An outdoor electronics box is split level into two halves, and the seam must keep out rain and dust after repeated opening. The box measures 703 × 422 mm outside. Along the seam the lower half offers a flat rim reaching 22 mm inward from the outside face, with 1.5 mm gaps at its corners that are filled with sealant. The upper half has a flat floor, whose edges turn up into the walls with an outside radius of 4 mm. Twelve M4 screws pull them together over metal spacers 8 mm in diameter and 2 mm high. From the box's centre these stand at (±100, ±199), (±300, ±199) and (±339.5, ±70) mm. Three seals are needed a year. The spacers should not get lost when the box is opened.

The spacers fix the gap at 2 mm, so the seal's free thickness sets its pressure. Foam 3 mm thick is squeezed by a third. That takes up waviness in the folded sheet without bowing it between the screws.

The frame is one piece, so there are no joints at the corners to leak. It follows the outside of the box and is 20 mm wide, which keeps it wholly on the 22 mm rim. The band is also wide enough to run past both sides of every screw. Its outer 4 mm lies under the rounded edge of the upper half and is squeezed less or not at all, which leaves 4 mm of fully squeezed foam on each side of a spacer.

The twelve holes are 7.7 mm for 8 mm spacers. The foam grips each spacer and holds it when the upper half is lifted.

Laser cutting from sheet needs no tool. The inner corners have a 4 mm radius, so that the soft frame doesn't start to tear there when it is handled.

CAD program (FreeCAD, mm):

```python
"""Tier gasket. The box's centre is at x = 93.5, y = 0, and the seal's underside at z = 0."""

import FreeCAD as App
import Part
from FreeCAD import Vector

SIDES = -1, 1
SHEET, BOX_X, BOX_HALF = 2, (-258, 445), 211
BOX_MIDDLE, BOX_INSIDE = sum(BOX_X) / 2, (BOX_X[1] - BOX_X[0] - 2 * SHEET, 2 * (BOX_HALF - SHEET))
LEDGE, LEDGE_SCREW_AT, SIDE_LEDGE_SCREWS, END_LEDGE_SCREWS = 20, 10, (-300, -100, 100, 300), (-70, 70)  # ledges of angle carry the seam's gasket all round
TIER_GASKET = 3
SEAM_SPACER = 8


def holes(d, depth, *places):
    return [Part.makeCylinder(d / 2, depth, Vector(x, y, z - depth)) for x, y, z in places]


def rounded(length, width, radius, t, x=0, y=0):
    box = Part.makeBox(length, width, t, Vector(x - length / 2, y - width / 2, 0))
    upright = [e for e in box.Edges if e.BoundBox.XLength < 0.01 and e.BoundBox.YLength < 0.01]
    return box.makeFillet(radius, upright)


SEAM_SCREWS = ([(BOX_MIDDLE + x, s * (BOX_INSIDE[1] / 2 - LEDGE_SCREW_AT)) for s in SIDES for x in SIDE_LEDGE_SCREWS]
               + [(BOX_MIDDLE + s * (BOX_INSIDE[0] / 2 - LEDGE_SCREW_AT), y) for s in SIDES for y in END_LEDGE_SCREWS])


def gasket_frame(width, t):
    outside = rounded(BOX_X[1] - BOX_X[0], 2 * BOX_HALF, 2, t, BOX_MIDDLE)
    inside = rounded(BOX_X[1] - BOX_X[0] - 2 * width, 2 * (BOX_HALF - width), 4, t, BOX_MIDDLE)
    return outside.cut(inside)


gasket = gasket_frame(LEDGE, TIER_GASKET)
gasket = gasket.cut(holes(SEAM_SPACER - 0.3, TIER_GASKET, *[(x, y, TIER_GASKET) for x, y in SEAM_SCREWS]))  # the foam grips the spacers

result = gasket
Part.show(result)
```
